A robot arm stands on a plate above a vehicle's deck, and two beams, 145 mm apart, carry that plate across a pair of deck rails. From the vehicle's middle, the rails' centres lie 208 mm to each side, and each rail is 40 mm wide with a slot for M6; the plate is held by M6 screws 110 mm to each side, whose tips reach 10.5 mm below it. The arm loads each of these screws with up to 430 N, its cable needs 30 mm of height under the plate, and ten beams are needed a year for outdoor use.

Between plate screw and rail the beam bends with 430 x 98 = 42,000 Nmm. A 40 mm slotted aluminium profile has a section modulus of about 4,770 mm³, so it sees 9 MPa, and its height gives the cable its room. It only needs sawing, which suits ten a year.

The upper slot takes nuts for the plate's screws and is 12 mm deep, so their tips end inside it. The slot in one side takes the nuts of corner brackets that tie the beam to the rails. A 36 mm wide bracket centred on a rail ends at 226 mm, so the beam is 456 mm long, 228 to each side.

The opposite side is closed by a 1.5 mm skin, with one 6.6 mm hole 20 mm from an end. No screw, bracket or cable uses that hole, so it must be left out before the beam is made.

CAD program (CadQuery, mm):

```python
"""Riser. It lies along z from one end at z = 0, so the vehicle's middle is at z = 228; the slot for the corner brackets faces +x."""

import cadquery as cq

RAIL_Y = 208
SLOT_10 = (5, 3, 10, 7, 6, 12)
RISER = 40
RISER_HALF = 228
RISER_SKIN = 1.5
CLEAR = {3: 3.4, 4: 4.5, 5: 5.5, 6: 6.6, 8: 9, 10: 11}


def t_slot(slot, face, length):
    """One slot of a profile, in the face at y = face."""
    mouth_half, lip, wide, deep, narrow, bottom = slot
    side = [(mouth_half, face + 1), (mouth_half, face - lip), (wide, face - lip), (wide, face - deep), (narrow, face - bottom)]
    return cq.Workplane("XY").polyline(side + [(-x, y) for x, y in side[::-1]]).close().extrude(length)


thickness = 2 * RISER_HALF

part = (
    cq.Workplane("XY")
    .rect(RISER, RISER)
    .rarray(30, 30, 2, 2)
    .rect(6, 6)
    .pushPoints([(0, 0)])
    .circle(6.8 / 2)
    .extrude(thickness)
)

slot = t_slot(SLOT_10, RISER / 2, thickness)
for angle in (0, 90, 180, 270):
    part = part.cut(slot.rotate((0, 0, 0), (0, 0, 1), angle))

# The face toward -x is closed.
skin = (
    cq.Workplane("XY")
    .center(-RISER / 2 + RISER_SKIN / 2, 0)
    .rect(RISER_SKIN, RISER)
    .extrude(thickness)
)
part = part.union(skin)

hole = (
    cq.Workplane("YZ", origin=(-RISER / 2 - 1, 0, RISER_HALF + RAIL_Y))
    .circle(CLEAR[6] / 2)
    .extrude(RISER_SKIN + 1)
)
result = part.cut(hole)
```
